Two 6 mm cables leave a motor side by side, 11 mm apart, with their centres 4.2 mm above a flat seat, and this part closes the gap around them against chips and cushions them where they are clamped. A plastic cover stands on the seat; from its front face, its 3 mm wall has an opening 20 mm wide and 8 mm high, and two ribs inside, at 7 and 10.6 mm, press each sheath down by 1.2 mm. The cables already carry their plugs, so they cannot be threaded through; there is 10 mm of height behind the wall, and 3,000 sets a year are fitted by hand.

Because the plugs are already on, each hole has a 1 mm slit up to the top edge, and the cable is pressed in from the side. The cover then closes the slits. The body is 8.5 mm high for an 8 mm opening, so it is squeezed by 0.5 mm. The holes are 5.7 mm for 6 mm cables and grip them lightly.

A flange, 1.2 mm thick and standing 1.2 mm out at the sides and top, lies behind the wall and stops a pull on the cables from drawing the rubber out.

Under the ribs the cables would hang 1.2 mm above the hard seat. A tongue exactly that thick reaches 7.2 mm back beneath both ribs, so each sheath is pinched against rubber.

Nitrile is soft enough to spring open and stands oil. The piece is moulded in one, parted at the back of the flange, with pins for the two holes.

The part in build123d (millimetres):

```python
"""Cable grommet."""

import functools
from build123d import *

BLOCK_SEAT = 42.3
CABLE_D, CABLE_OFFSET, CABLE_RADIUS = 6, 5.5, 46.5
GROMMET_L = 3.4
GROMMET_W = 20
GROMMET_H = 8.5
GROMMET_FLANGE = 1.2
GROMMET_HOLE_D = 5.7
GROMMET_SLIT = 1
SADDLE_L = 7.2
SADDLE_T = CABLE_RADIUS - CABLE_D / 2 - BLOCK_SEAT


def grommet_holes():
    with BuildPart() as holes:
        with BuildSketch():
            with Locations(*[(side * CABLE_OFFSET, CABLE_RADIUS - BLOCK_SEAT) for side in (-1, 1)]):
                Circle(GROMMET_HOLE_D / 2)
                Rectangle(GROMMET_SLIT, GROMMET_H, align=(Align.CENTER, Align.MIN))
        extrude(amount=GROMMET_FLANGE + GROMMET_L)
    return holes.part


@functools.cache
def make_cable_grommet():
    """The cables run along z and are pressed in through its slits; the flange catches behind the cover's front wall.

    The seat is at y = 0 and the flange's back at z = 0; the cover's front face is at z = 4.6, and the tongue runs toward -z.
    """
    with BuildPart() as grommet:
        Box(GROMMET_W + 2 * GROMMET_FLANGE, GROMMET_H + GROMMET_FLANGE, GROMMET_FLANGE, align=(Align.CENTER, Align.MIN, Align.MIN))
        Box(GROMMET_W, GROMMET_H, GROMMET_FLANGE + GROMMET_L, align=(Align.CENTER, Align.MIN, Align.MIN))
        Box(GROMMET_W, SADDLE_T, SADDLE_L, align=(Align.CENTER, Align.MIN, Align.MAX))
        add(grommet_holes(), mode=Mode.SUBTRACT)
    return grommet.part


result = make_cable_grommet()
```
